One end of a crate's carrying handle lies on the floor of a metal frame, and it wants to roll there. Please design the piece between the two.

The handle is a steel tube, 18 mm in diameter. Take its end as datum. Its axis must lie 12 mm above the frame's floor, in line with a hole in the crate's wall. Two M5 screws come up through the floor into the tube, 20 and 90 mm from its end. They thread into a nut bar inside it, 110 mm long and flush with that end. A spool turns above, and its rim comes down to 26 mm above the floor.

The crate weighs 6 kg. The hand grips the handle 267 mm above the tube's axis, and may pull 10° to the side. Crates stand in the damp. One for each, so 20 a year.

A round tube on a flat floor touches along one line, so a sideways pull would rock it on its screws. This block gives it a groove to lie in and a wide foot.

A 60 N pull leaning 10° has a sideways part of 10.4 N. The hand is 279 mm above the foot, so that makes 2.9 N m there. The foot is 36 mm wide, so about 161 N at its edge holds the handle upright. The two screws supply that and the 59 N of lift, 220 N in all, which is little for M5.

The groove is round, so the tube could still turn in it. The screws stop that too: tightened, they clamp the tube, and if it slips, its holes catch on their shanks. The 2.8 N m about the tube's axis is then 350 N across both screws, at the tube's wall 8 mm from the axis, and they bear that easily.

The groove has the tube's 9 mm radius and leaves 3 mm of material below it, which puts the axis at the required 12 mm. The tube's top is then at 21 mm, 5 mm under the spool's rim. The block is 10 mm high, below the tube's middle, so the groove stays open and the tube slides along it from the hole in the wall.

It is 110 mm long, with both screws inside its length, and printed in PA12, which does not corrode. The screw holes are 5.5 mm.

The model, in FreeCAD:

```python
"""Handle saddle. x = 0 is the handle's lower end."""

import FreeCAD as App
import Part
from FreeCAD import Vector

CLEAR = {2.2: 2.4, 2.9: 3.2, 3: 3.4, 4: 4.5, 5: 5.5, 6: 6.6, 8: 8.4}
HANDLE_D = 18
SADDLE_W, SADDLE_T, SADDLE_H = 36, 3, 10  # keeps the handle from rolling on its bolts
HANDLE_BOLTS, NUT_BAR = (20, 90), 110  # from its lower end
X = Vector(1, 0, 0)

saddle = Part.makeBox(NUT_BAR, SADDLE_W, SADDLE_H, Vector(0, -SADDLE_W / 2, 0))
corners = [e for e in saddle.Edges if e.BoundBox.ZLength > SADDLE_H / 2]
saddle = saddle.makeFillet(3, corners)
rim = [e for e in saddle.Edges if e.CenterOfMass.z > SADDLE_H - 0.01]
saddle = saddle.makeChamfer(2, rim)

saddle = saddle.cut(
    Part.makeCylinder(HANDLE_D / 2, NUT_BAR, Vector(0, 0, SADDLE_T + HANDLE_D / 2), X)
)
for x in HANDLE_BOLTS:
    saddle = saddle.cut(Part.makeCylinder(CLEAR[5] / 2, SADDLE_H + 2, Vector(x, 0, -1)))

result = saddle
Part.show(result)
```
